An actuator's ball screw ends inside its hollow rod. The rod slides to and fro over the screw but doesn't turn; the screw turns at up to 300 rpm. Design the piece that keeps the screw's end central in the rod.

The rod's bore is 40 mm, honed steel with a film of grease. The screw's tip carries a 6902 bearing, 15 x 28 x 7 mm, against an 18 mm shoulder, 3 mm long. Ahead of the bearing a 15 mm shaft circlip holds it; its lugs turn in a 21.5 mm circle. Behind the shoulder the screw is 25 mm thick. From the bearing's rear face there is 30 mm of free rod ahead, and 15 mm behind, even in an overrun.

Loads are small: vibration of the machine. The rod moves at 50 mm/s, and the air shut in ahead of the screw must get past. 5 to 40 °C; 300 a year.

It slides on steel with little load, so acetal suits: it needs hardly any grease and can't score the rod. At 300 a year I turn it from rod, with no mould.

The outside is 39.6 mm, which leaves 0.4 mm in the bore. Warming by 35 °C takes about 0.15 of that. The bearing presses into a seat 0.08 mm under its size, against a 2 mm lip.

The lip faces forward and its bore is 25 mm, so the shaft circlip's lugs turn freely inside it. A standard 28 mm bore circlip holds the bearing from behind, in a 29.4 mm groove. On the same side, the lugs of the two clips would strike each other. Total length is 13 mm.

The rod pushes 1,257 mm² x 50 mm/s = 63 cm³/s of air past the guide. Three 2 mm holes and the gap around it give some 34 mm², so the air moves at about 2 m/s and builds no pressure worth counting.

The part in CadQuery (millimetres):

```python
"""Tip guide. z runs to the rear from the lip's front face; the bearing's rear face is at z = 9."""

import cadquery as cq

EDGE = 0.5  # chamfer of edges, and lead-in
TIP_BEARING_D, TIP_BEARING_W = 28, 7  # 6902
GUIDE_D, GUIDE_L, GUIDE_LIP, GUIDE_LIP_D, GUIDE_GROOVE_D = 39.6, 13, 2, 25, 29.4
GUIDE_SEAT_D, GUIDE_VENT_D, GUIDE_VENT_PCD = TIP_BEARING_D - 0.08, 2, 34.6


def half_section(points):
    """The sketch of a turned piece, from (diameter, z) corners."""
    return cq.Workplane("XZ").polyline([(d / 2, z) for d, z in points]).close()


GUIDE_GROOVE_Z, GUIDE_GROOVE_W = GUIDE_LIP + TIP_BEARING_W, 1.3  # DIN 472

guide = half_section([
    (GUIDE_LIP_D, 0),
    (GUIDE_D - 2 * EDGE, 0),
    (GUIDE_D, EDGE),
    (GUIDE_D, GUIDE_L - EDGE),
    (GUIDE_D - 2 * EDGE, GUIDE_L),
    (GUIDE_SEAT_D + 2 * EDGE, GUIDE_L),
    (GUIDE_SEAT_D, GUIDE_L - EDGE),
    (GUIDE_SEAT_D, GUIDE_LIP),
    (GUIDE_LIP_D, GUIDE_LIP),
]).revolve(360, (0, 0), (0, 1))

groove = cq.Workplane("XY", origin=(0, 0, GUIDE_GROOVE_Z)).circle(GUIDE_GROOVE_D / 2).extrude(GUIDE_GROOVE_W)
guide = guide.cut(groove)

# let the air in the rod pass
vents = cq.Workplane("XY").polarArray(GUIDE_VENT_PCD / 2, 0, 360, 3).circle(GUIDE_VENT_D / 2).extrude(GUIDE_L)
guide = guide.cut(vents)

result = guide
```
